Please design the main body of a linear actuator, inside an 80 mm square. Distances run back from its front joint face.

- Front plate: 67.92 mm spigot, 9.2 mm long, with an O-ring standing 68.7 mm across; four M3 on a 74 mm square.
- Machine: four M6 bolts on a 90 mm circle, through the plate.
- Thrust bearings: 68 mm outside, rear face at 33.5, pushing back with 3,000 N. The rotor behind them is 53 mm across.
- Stator: 70 mm, from 47.5 to 65.5, bonded in from the rear; windings 65 mm across, 5 mm past each end.
- Rear bearing plate: 74 mm register; flange seat at 110, 74.2 mm square with corners on an 88.8 mm circle; four M3 on an 82 mm circle; one M3 set screw from the side at 102.5.
- Rear cover: joint at 123, four M3 on a 69 mm square.

Both bearing seats must line up, as the motor's air gap is 0.6 mm. We need 1,000 a year.

The two bearing seats decide how this is made. It is a length of 6063-T6 extrusion. The rear bore and the corners, 105.5 mm across, are turned in one chucking; the front is then bored while gripped on those round corners.

The thrust bearings stop on a shoulder with a 63 mm opening, which lets the rotor through. It is 4 mm thick, so 3,000 N shears it at 3,000 / (π × 68 × 4) = 3.5 MPa. The stator enters through the 74 mm rear bore and stops on a 1 mm step. That bore leaves 3 mm of wall at the flats.

The front mouth opens to 69.2 mm and tapers to 68 over 1.6 mm, so the O-ring slides in uncut. The corners stay square at the front, round the M6 threads, which are 16 mm deep for 750 N each. A 13 mm deep pocket at the rear takes the bearing plate's flange.

CAD program (FreeCAD, mm):

```python
"""Housing. Bearing seat, stator seat and the mounting threads; z = 0 is the face under the front plate."""

import math
import FreeCAD as App
import Part
from FreeCAD import Vector

FLANGE = 80
EDGE_R = 1
CORNER_D = 105.5  # the corners are turned down to this behind the mounting threads
CORNER_AT, RUNOUT_R, RUNOUT_ANGLE = 60, 15, 30
PLATE_T = 11.5
HOUSING_L = 123
HOUSING_END_AT = PLATE_T + HOUSING_L
BREAK = 0.3
BOND = 0.05  # play of a bonded seat
M3_CORE = 2.5
M3_DEPTH = 9
M3_DRILLED = 11
M6_CORE = 5
DRILL_POINT = 140
MOUNT_PCD = 90
MOUNT_THREAD, MOUNT_DRILLED = 16, 19.5  # in the housing, behind the plate
PLATE_SCREW_SQUARE = 74
THRUST_OD = 68
THRUST_W = 12
THRUST_AT = 21
SHOULDER_AT, SHOULDER_D, SHOULDER_T = THRUST_AT + 2 * THRUST_W, 63, 4
MOUTH_D = 69.2
MOUTH_L = 1.6
STATOR_AT = 59
STATOR_D = 70
STACK_L = 18
COIL_END = 5
WINDING_ROOM_D = 68
MOTOR_ROOM_D = 74
BRAKE_AT = 121.5
BEARING_SCREW_PCD = 82
ROOM = 75
ROOM_CORNER_D = 89.6
ROOM_R = 3
POCKET_DEPTH = HOUSING_END_AT - BRAKE_AT
SIDE_SCREW_AT = 114
COVER_SCREW_SQUARE = 69

ORIGIN, X_AXIS, Y_AXIS, Z_AXIS = Vector(0, 0, 0), Vector(1, 0, 0), Vector(0, 1, 0), Vector(0, 0, 1)


def polar(radius, angle):
    return radius * math.cos(math.radians(angle)), radius * math.sin(math.radians(angle))


def corners(x, y):
    return [(x, y), (-x, y), (-x, -y), (x, -y)]


MOUNT_HOLES = corners(*polar(MOUNT_PCD / 2, 45))
PLATE_SCREWS = corners(PLATE_SCREW_SQUARE / 2, PLATE_SCREW_SQUARE / 2)
BEARING_SCREWS = corners(*polar(BEARING_SCREW_PCD / 2, 45))
COVER_SCREWS = corners(COVER_SCREW_SQUARE / 2, COVER_SCREW_SQUARE / 2)
RUNOUT_RISE = RUNOUT_R * (1 - math.cos(math.radians(RUNOUT_ANGLE)))
RUNOUT_CONE = 4  # the cone runs on past the square's corners
CORNER_FROM = CORNER_AT - PLATE_T
RUNOUT_KNEE = (CORNER_D + 2 * RUNOUT_RISE, CORNER_FROM - RUNOUT_R * math.sin(math.radians(RUNOUT_ANGLE)))
RUNOUT_END = (RUNOUT_KNEE[0] + 2 * RUNOUT_CONE * math.tan(math.radians(RUNOUT_ANGLE)), RUNOUT_KNEE[1] - RUNOUT_CONE)
HOUSING_FRONT_BORE = [(MOUTH_D, 0), (THRUST_OD, MOUTH_L), (THRUST_OD, SHOULDER_AT - PLATE_T),
                      (SHOULDER_D, SHOULDER_AT - PLATE_T), (SHOULDER_D, SHOULDER_AT + SHOULDER_T - PLATE_T)]
HOUSING_REAR_BORE = [(WINDING_ROOM_D, SHOULDER_AT + SHOULDER_T - PLATE_T), (WINDING_ROOM_D, STATOR_AT - PLATE_T),
                     (STATOR_D + BOND, STATOR_AT - PLATE_T), (STATOR_D + BOND, STATOR_AT + STACK_L - PLATE_T),
                     (MOTOR_ROOM_D, STATOR_AT + STACK_L + COIL_END - PLATE_T), (MOTOR_ROOM_D, BRAKE_AT - PLATE_T - BREAK),
                     (MOTOR_ROOM_D + 2 * BREAK, BRAKE_AT - PLATE_T), (MOTOR_ROOM_D + 2 * BREAK, HOUSING_L)]


def side_hole(z, radius=FLANGE / 2):
    """Mouth of a hole that enters from -x, z pointing out of it."""
    return App.Placement(Vector(-radius, 0, z), App.Rotation(Y_AXIS, -90))


def section(outline):
    """Half section of a turned piece, to revolve about z."""
    points = [Vector(d / 2, 0, z) for d, z in outline]
    return Part.Face(Part.makePolygon(points + [points[0]]))


def blind_thread(d, core, depth, drilled):
    """What drill and tap take out of a blind hole, from z = 0 downward."""
    point = core / 2 / math.tan(math.radians(DRILL_POINT / 2))
    half = section([(0, 0), (d, 0), (d, -depth), (core, -depth), (core, -drilled), (0, -drilled - point)])
    return half.revolve(ORIGIN, Z_AXIS, 360)


def round_upright_edges(shape, radius):
    """Fillet all straight edges parallel to z."""
    edges = [e for e in shape.Edges
             if isinstance(e.Curve, Part.Line) and abs(e.tangentAt(e.FirstParameter).z) > 0.99]
    return shape.makeFillet(radius, edges)


def trimmed_square(width, corner_d, radius, height):
    """A square block whose corners are cut by a circle."""
    block = Part.makeBox(width, width, height, Vector(-width / 2, -width / 2, 0))
    return round_upright_edges(block.common(Part.makeCylinder(corner_d / 2, height)), radius)


housing = Part.makeBox(FLANGE, FLANGE, HOUSING_L, Vector(-FLANGE / 2, -FLANGE / 2, 0))
housing = round_upright_edges(housing, EDGE_R)

# the turned corners and their run-out
start = Vector(CORNER_D / 2, 0, CORNER_FROM)
middle = Vector(CORNER_D / 2 + RUNOUT_R * (1 - math.cos(math.radians(RUNOUT_ANGLE / 2))), 0,
                CORNER_FROM - RUNOUT_R * math.sin(math.radians(RUNOUT_ANGLE / 2)))
knee = Vector(RUNOUT_KNEE[0] / 2, 0, RUNOUT_KNEE[1])
end = Vector(RUNOUT_END[0] / 2, 0, RUNOUT_END[1])
runout = Part.Arc(start, middle, knee).toShape()
rest = Part.makePolygon([knee, end, Vector(end.x, 0, HOUSING_L), Vector(CORNER_D / 2, 0, HOUSING_L), start])
turned = Part.Face(Part.Wire([runout] + rest.Edges)).revolve(ORIGIN, Z_AXIS, 360)
housing = housing.cut(turned)

bore = section([(0, 0)] + HOUSING_FRONT_BORE + HOUSING_REAR_BORE + [(0, HOUSING_L)])
housing = housing.cut(bore.revolve(ORIGIN, Z_AXIS, 360))

# pocket for the bearing plate's flange
pocket = trimmed_square(ROOM, ROOM_CORNER_D, ROOM_R, POCKET_DEPTH)
housing = housing.cut(pocket.translated(Vector(0, 0, HOUSING_L - POCKET_DEPTH)))

m3 = blind_thread(3, M3_CORE, M3_DEPTH, M3_DRILLED)
m6 = blind_thread(6, M6_CORE, MOUNT_THREAD, MOUNT_DRILLED)
m3_up = m3.rotated(ORIGIN, X_AXIS, 180)
m6_up = m6.rotated(ORIGIN, X_AXIS, 180)
holes = [m6_up.translated(Vector(x, y, 0)) for x, y in MOUNT_HOLES]
holes += [m3_up.translated(Vector(x, y, 0)) for x, y in PLATE_SCREWS]
holes += [m3.translated(Vector(x, y, HOUSING_L)) for x, y in COVER_SCREWS]
holes += [m3.translated(Vector(x, y, HOUSING_L - POCKET_DEPTH)) for x, y in BEARING_SCREWS]
side_l = FLANGE - MOTOR_ROOM_D
side_screw = Part.makeCylinder(1.5, side_l, Vector(0, 0, -side_l))
holes.append(side_screw.transformed(side_hole(SIDE_SCREW_AT - PLATE_T).toMatrix()))
for hole in holes:
    housing = housing.cut(hole)

result = housing
Part.show(result)
```
